- The nose of a drop weight of up to 250 kg; it alone touches the specimen, with up to 7.2 kJ.
- Datum: the underside of the weight's striking plate, z downward.
- That plate is 25 thick, with a bore of 100 H7 and four M16 threads on a 140 circle.
- When that plate just touches the buffers, a fixed base plate lies from z = 160 to 185, with a 125 hole on the same axis. The buffers stand on it, 100 clear of the axis on two sides. The weight has 1 of side play.
- At that moment the nose must already reach 100 beyond the base plate.
- In a miss the buffers give way by up to 110; nothing wider than the hole may then touch the base.
- Specimens stop it within about 35.
- Must be replaceable. Three a year.

Reach sets the length: 185 + 100 = 285 mm from the striking plate. A 100 mm shank leaves 12.5 mm around it in the base's hole.

Stopping 7.2 kJ in 35 mm means a mean force of 206 kN, or 26 MPa in the shank. Local dents matter more, so the material is 42CrMo4, bought tempered to about 30 HRC and turned as it comes; nothing can then distort in hardening. The nose is a half ball of 50 mm radius, which strikes the same way when the weight leans a little.

A spigot 20 mm deep in the 100 H7 bore takes side forces. The 175 x 25 flange has four 18 mm holes. With 16 mm screw heads it ends at z = 41, so at 110 mm of buffer crush it still clears the base by 9 mm.

The part in CadQuery (millimetres):

```python
"""Striker."""

from math import cos, radians, sin
import cadquery as cq

MAST_BASE = (890, 280, 25)
CRANE_BUFFER = (160, 160)
SPIGOT = 100
STRIKER_FLANGE = (175, 25)
STRIKER_PCD = 140
STRIKER_L = CRANE_BUFFER[1] + MAST_BASE[2] + 100  # the nose is so far through the base before the buffers are met

edge = 1
tail_r = (SPIGOT - 0.05) / 2
flange_r, flange_t = STRIKER_FLANGE[0] / 2, STRIKER_FLANGE[1]
nose_r = SPIGOT / 2
nose_z = STRIKER_L - nose_r

# The half section of the turned piece, with each outer corner broken
body = (
    cq.Workplane("XZ")
    .moveTo(0, -20)
    .lineTo(tail_r - edge, -20)
    .lineTo(tail_r, -20 + edge)
    .lineTo(tail_r, 0)
    .lineTo(flange_r - edge, 0)
    .lineTo(flange_r, edge)
    .lineTo(flange_r, flange_t - edge)
    .lineTo(flange_r - edge, flange_t)
    .lineTo(nose_r, flange_t)
    .lineTo(nose_r, nose_z)
    .threePointArc(
        (nose_r * cos(radians(45)), nose_z + nose_r * sin(radians(45))),
        (0, STRIKER_L),
    )
    .close()
    .revolve(360, (0, 0), (0, 1))
)

STRIKER_HOLES = (
    cq.Workplane("XY")
    .polarArray(STRIKER_PCD / 2, 45, 360, 4)
    .circle(18 / 2)
    .extrude(flange_t)
)

result = body.cut(STRIKER_HOLES)
```
